This part holds one end of a toothed belt on a linear slide and sets the belt's tension. Take the middle of the belt end's smooth face as datum. The belt is 25 mm wide, and its back is 1.75 mm thick; its teeth lie in a grooved keeper, 36 x 46 mm, with four M3 threads on a 22 x 36 mm rectangle. A flat plate lies 12.9 mm from the datum on the smooth side, but only at the fixed block: its edge is 26 mm from the datum along the belt, so the space in front of the belt end is open. Along the belt, a fixed block stands 10 mm from the keeper's end, with two M4 threads 14 mm apart, 6 mm from the datum toward the plate. The gap must adjust between 4 and 15 mm. Each strand is set to 150 N, and the drive adds up to 125 N. One per machine, 30 a year.

The belt end must be held by its teeth and still move toward the fixed block. I mill one 6061 block, 36 x 46 mm like the keeper. Its front is level with the flat plate's face but never slides on it: even at the 4 mm gap the block ends 2 mm short of the plate's edge. Only the screws that draw it guide it.

A channel 26 mm wide and 1.75 mm deep takes the belt's back. The keeper closes on the lands beside it, so its four M3 screws don't crush the belt and the teeth can't climb out. The heads of those screws sink below the front face, where the key reaches them beside the plate.

Two M4 screws run lengthwise through the block to the fixed one. At 150 + 125 = 275 N at most, each carries under 140 N. The belt's cords pull about 7 mm beside them, so they bend too: 275 x 7 / 2 = 963 N mm each. On a 3.14 mm thread core that makes 317 MPa, and 334 MPa with the pull. Stainless A2-70 screws yield at 450 MPa, so they hold, but no weaker grade will do. Their heads sit in 5 mm deep counterbores in the far end. The 8 mm counterbores lie 2 mm from the belt channel and 2.9 mm from the front. All holes are straight, from two directions.

The part in CadQuery (millimetres):

```python
"""Belt tensioner."""

import cadquery as cq

CLEARANCE = {3: 3.4, 4: 4.5, 5: 5.5, 6: 6.6, 8: 9}
COUNTERBORE = {3: 6.5, 4: 8, 5: 10, 6: 11, 8: 15}

PLATE_T = 10
BELT_W = 25
BELT_T = 1.75
BELT_Y = 40
PULLEY_D = 30.7
BELT_FRONT = BELT_Y - PULLEY_D / 2 - BELT_T
BELT_CLAMP = (36, BELT_FRONT - PLATE_T, 46)
TENSIONER_GRIP = 11

length, t, height = BELT_CLAMP

belt_block = (
    cq.Workplane("XY", origin=(0, -t, 0))
    .box(length, t + BELT_T, height, centered=(True, False, True))
    .cut(cq.Workplane("XY").box(length, BELT_T, BELT_W + 1, centered=(True, False, True)))
)

tensioner = (
    belt_block
    .copyWorkplane(cq.Workplane("XZ", origin=(0, -t, 0)))
    .rarray(22, 36, 2, 2)
    .cboreHole(CLEARANCE[3], COUNTERBORE[3], t + BELT_T - TENSIONER_GRIP)
    .copyWorkplane(cq.Workplane("ZY", origin=(-length / 2, 0, 0)))
    .pushPoints([(z, -6) for z in (-7, 7)])
    .cboreHole(CLEARANCE[4], COUNTERBORE[4], 5)
)

result = tensioner
```
